Inside the lid of our thermal cycler a frame must take every closing force, so that the plastic shell takes none. Datum: pressure screw axis x = y = 0, hinge height z 0, y rearward.

- Pressure screw: 8 mm journal; its thrust washer pushes up at z 15 with 260 N.
- Latch slide: lies on the frame, moves 9.3 mm, guided by M4 shoulder screws at (±26, -21). Its 72 mm wide front limb drops between y -58 and -46 and pulls down with 135 N at y -70.
- Hinge: 5 mm shoulder screws at y 64, z 0; friction washers end at x ±66.
- Lever: M4 pivots at y 5, z 39, seated at x ±51.5; M4 spring anchors at y 26, same height.
- Underside trim: standoffs at x ±58.5, y -52 and 50.
- Carrier pins passing through: 4.2 mm at (±26, 12), 7.1 mm at (0, 23).
- Lid heater's leads: held under the frame by a cable tie at (-8, 41), through two holes 8 mm apart.
- Shell: M4 screws at y 44, z 10; 140 mm inside.

3,000 a year, dry, warm from a 105 °C plate below.

The screw pushes up in the middle while latch and hinge hold the ends down, so the frame is a beam. The latch side gives 135 N x 70 mm = 9.4 N m at the screw. The 90 mm wide plate has 82 mm left beside the 8.3 mm journal hole; at 3 mm thickness that makes 77 MPa, a third of S235's yield.

Everything else grows out of the same sheet, laser cut, bent and zinc plated, with no die to pay for. Two flanges turn up to the lever pivots and spring anchors. Two more turn down at the rear to the hinge, their inner faces on the friction washers at x ±66. At 3 mm the sheet also gives four turns of M4 thread, so the shoulder screws need no nuts. The shell's two M4 holes end only 0.5 mm from the bend, where a hole cut in the flat would be pulled oval, so these two must be drilled and tapped after bending.

In front, the middle stops at y -41.5, clear of the latch's moving limb. An arm on each side runs on to y -58 and carries the front standoffs. The carrier's pins pass through holes with 0.5 to 2 mm to spare on diameter.

The model, in build123d:

```python
"""Lid frame. Here the pressure screw's axis stands at y = 63 and the hinge at z = 203."""

from math import radians, tan
from build123d import *

ADD = Mode.ADD
CUT = Mode.SUBTRACT
SIDES, FAR = (1, -1), 320


def pairs(x, *ys):
    """Places on both sides of the middle plane."""
    return [(s * x, y) for y in ys for s in SIDES]


def slope(degrees):
    return tan(radians(degrees))


STEEL = 2
AXIS_Y = 63
HINGE = (127, 203)
LEVER_PIVOT = (68, 242)
FRAME_Z, FRAME_T, FRAME_HALF, EAR_X, LATCH_HALF = 218, 3, 69, 51.5, 47
ANCHORS = [(LATCH_HALF - STEEL, 31.5), (EAR_X - FRAME_T, 89)]
FRAME_TOP = FRAME_Z + FRAME_T
LID_TIE = (-8, 104)
LID_SCREW = (107, 213)
LATCH_GUIDES = pairs(26, 42)
BEZEL_SCREWS = pairs(58.5, -52, 50)
GUIDE_PINS = pairs(26, 12)
STOP_R = 23
STOP_D = 7.1


def outline(points):
    """A polygon; a third number rounds that corner."""
    with BuildSketch() as s:
        Polygon(*[p[:2] for p in points], align=None)
        for u, v, r in (p for p in points if len(p) == 3):
            fillet(s.vertices().sort_by_distance((u, v, 0))[0], r)
    return s.sketch


def across(axis, at):
    return {"X": Plane.YZ.offset(at), "Y": Plane.XZ.offset(-at), "Z": Plane.XY.offset(at)}[axis]


def prism(axis, start, end, shape, mode=ADD):
    """A sketch or list of corners, extruded along an axis."""
    face = across(axis, start) * (outline(shape) if isinstance(shape, list) else shape)
    return extrude(face, end - start, dir=getattr(Axis, axis).direction, mode=mode)


def turned(profile, places=((0, 0),), mode=ADD, axis="Z"):
    """A profile of radii and heights, revolved at each place."""
    way = -1 if axis == "Y" else 1
    solid = revolve(Plane.XZ * outline([(r, way * z, *rest) for r, z, *rest in profile]), Axis.Z, mode=Mode.PRIVATE)
    add([across(axis, 0) * Pos(u, v) * solid for u, v in places], mode=mode)


def pins(d, z0, z1, places=((0, 0),), draft=0, mode=ADD, axis="Z"):
    turned([(0, z0), (d / 2, z0), (d / 2 - abs(z1 - z0) * slope(draft), z1), (0, z1)], places, mode, axis)


def holes(d, z0, z1, places=((0, 0),), draft=0, axis="Z"):
    pins(d, z0, z1, places, draft, CUT, axis)


def strip(axis, start, end, middle, t=STEEL, r=None):
    """Bent sheet along a middle line, with inside radius r."""
    ways, corners = [(Vector(b) - Vector(a)).normalized() for a, b in zip(middle, middle[1:])], []
    for s in SIDES:
        for point, a, b in list(zip(middle, ways[:1] + ways, ways + ways[-1:]))[::s]:
            u, v, _ = Vector(point) + (a + b).cross(Vector(0, 0, s * t / 2)) / (1 + a.dot(b))
            corners.append((u, v) if a is b else (u, v, (r or t) + t * (s * a.cross(b).Z > 0)))
    prism(axis, start, end, corners)


def both_sides():
    split(bisect_by=Plane.YZ)
    mirror(about=Plane.YZ)


def on_axis(places):
    return [(x, AXIS_Y + y) for x, y in places]


t, z, (y, high) = FRAME_T, FRAME_Z + FRAME_T / 2, LEVER_PIVOT
with BuildPart() as p:
    prism("Z", FRAME_Z, FRAME_TOP, [(0, 21.5), (49, 21.5, 1), (49, 5, 2), (68, 5, 3), (68, 52, 3), (45, 58), (45, 88), (63.5, 92), (63.5, 117), (0, 117)])
    strip("Y", y - 5, y + 15, [(40, z), (EAR_X - t / 2, z), (EAR_X - t / 2, 230)], t, 2.5)
    prism("X", EAR_X - t, EAR_X, [(y - 5, 230), (y + 15, 230), (ANCHORS[1][1] + 4.5, high - 3, 2), (ANCHORS[1][1] + 4.5, high + 5, 4), (y - 5, high + 5, 5)])
    strip("Y", 99, 117, [(60, z), (FRAME_HALF - t / 2, z), (FRAME_HALF - t / 2, 209)], t, 2.5)
    prism("X", FRAME_HALF - t, FRAME_HALF, [(99, 209), (112, HINGE[1] - 5.5, 3), (HINGE[0] + 5.5, HINGE[1] - 5.5, 5),
                                            (HINGE[0] + 5.5, HINGE[1] + 5.5, 5), (117, HINGE[1] + 5.5), (117, 209)])
    holes(4, 40, FAR, [LEVER_PIVOT, LID_SCREW, (ANCHORS[1][1], high)], axis="X")
    holes(5.2, 40, FAR, [HINGE], axis="X")
    both_sides()
    for d, places in ((8.3, [(0, 0)]), (STOP_D + 2, [(0, STOP_R)]), (4.7, GUIDE_PINS), (4.2, BEZEL_SCREWS)):
        holes(d, FRAME_Z, FRAME_TOP, on_axis(places))
    holes(4.5, FRAME_Z, FRAME_TOP, [(LID_TIE[0], LID_TIE[1] + 4 * s) for s in SIDES])
    holes(4, FRAME_Z, FRAME_TOP, LATCH_GUIDES)

result = p.part
```
